Two hydraulic cylinders of a demolition arm are each hinged to a box section by a pin of 30 mm nominal diameter, 120 a year in all. From the section's near face the pin passes 20 mm of steel, a 1 mm gap, the cylinder's 78 mm eye, another gap and 20 mm of steel, 120 mm in total; an 8 mm locking plate on the near face must be one with the pin and keeps it from turning or creeping out. The cylinder pushes with up to 65.5 kN and swings slowly in dust and rain, and the eye is greased from the far end through an M10 x 1 nipple.

Bending decides the steel. Each side carries 32.75 kN about 30.5 mm from where half the eye's load acts, so the middle sees 1.0 kN m. On a 30 mm pin with a 9 mm greaseway that is about 380 MPa, before the notch effect of the grease hole. Mild steel would bend, so I use 42CrMo4.

The pin is turned 0.3 mm oversize and later ground to 29.94 mm, a running fit in the 30 mm bores. A 24 mm stub with a bevel fits the locking plate and leaves room for the weld. Welding comes first, with the pin preheated to about 300 °C and cooled slowly, because 42CrMo4 cracks beside a cold weld. Induction hardening of the bearing length and grinding follow, so that weld heat can't soften the finished surface. The wheel can't reach into the corner beside the locking plate. On a plain pin it would leave a ring there about 0.2 mm too thick for the bore, which would keep the plate off the near face. So a groove 2 mm wide, down to 29.5 mm diameter, is turned there before welding, and the wheel runs out in it.

The greaseway is drilled from the far end to just past the middle, where a 4 mm cross hole opens inside the eye. The end stands 3 mm out of the far plate, with a chamfer to lead it in and the nipple's thread.

The model, in FreeCAD:

```python
"""Middle pin."""

import FreeCAD as App
import Part
from FreeCAD import Vector

PIN, MAIN_PIN = 30, 40
PIN_PLAY = 0.06  # H8/e8, off the pin
PIN_OUT = 3  # beyond the far plate
FLAG_BEVEL = 3
CENTRE_HOLE = 5
FLAG_T = {PIN: 8, MAIN_PIN: 10}
FLAG_STEP = 6  # the pin's end is so much thinner in the locking plate, here called flag
RELIEF_W, RELIEF_STEP = 2, 0.5  # a groove beside the flag, so much thinner than the bore, in which the grinding wheel runs out
GREASE_D, GREASE_CROSS, GREASE_PAST, NIPPLE_THREAD, NIPPLE_TAPPED = 9, 4, 3, 10, 9
CLIP_GROOVE, CLIP_SLOT = 28.6, 1.6  # DIN 471 30 x 1.5
SECOND_W = 120
LINK_FEED = 43  # only for pins with a circlip, which have two more grease holes so far from the middle


def bore(shape, a, b, d):
    a, b = Vector(*a), Vector(*b)
    return shape.cut(Part.makeCylinder(d / 2, (b - a).Length, a, b - a))


def turned(*profile):
    """A half section (r, z) revolved about z."""
    points = [Vector(r, 0, z) for r, z in profile]
    face = Part.Face(Part.makePolygon(points + points[:1]))
    return face.revolve(Vector(0, 0, 0), Vector(0, 0, 1), 360)


def grease_feeds(grip, clipped):
    """Where grease comes out along a pin: at its middle only, unless it has a circlip."""
    return [grip / 2 + k * LINK_FEED for k in ((-1, 0, 1) if clipped else (0,))]


d = PIN
grip = SECOND_W
clipped = False

r, end, stub, t, feeds = (d - PIN_PLAY) / 2, grip + PIN_OUT + 3 * clipped, (d - FLAG_STEP) / 2, FLAG_T[d], grease_feeds(grip, clipped)
relief = (d - RELIEF_STEP) / 2
pin = turned((0, CENTRE_HOLE / 2 - t), (CENTRE_HOLE / 2, -t), (stub - FLAG_BEVEL, -t), (stub, FLAG_BEVEL - t), (stub, 0), (relief, 0), (relief, RELIEF_W), (r, RELIEF_W), (r, end - 2), (r - 1, end), (0, end))
if clipped:
    pin = pin.cut(turned((CLIP_GROOVE / 2, grip), (d, grip), (d, grip + CLIP_SLOT), (CLIP_GROOVE / 2, grip + CLIP_SLOT)))
pin = bore(pin, (0, 0, end), (0, 0, feeds[0] - GREASE_PAST), GREASE_D)
pin = bore(pin, (0, 0, end), (0, 0, end - NIPPLE_TAPPED), NIPPLE_THREAD)
for z in feeds:
    pin = bore(pin, (0, 0, z), (0, d, z), GREASE_CROSS)

result = pin
Part.show(result)
```
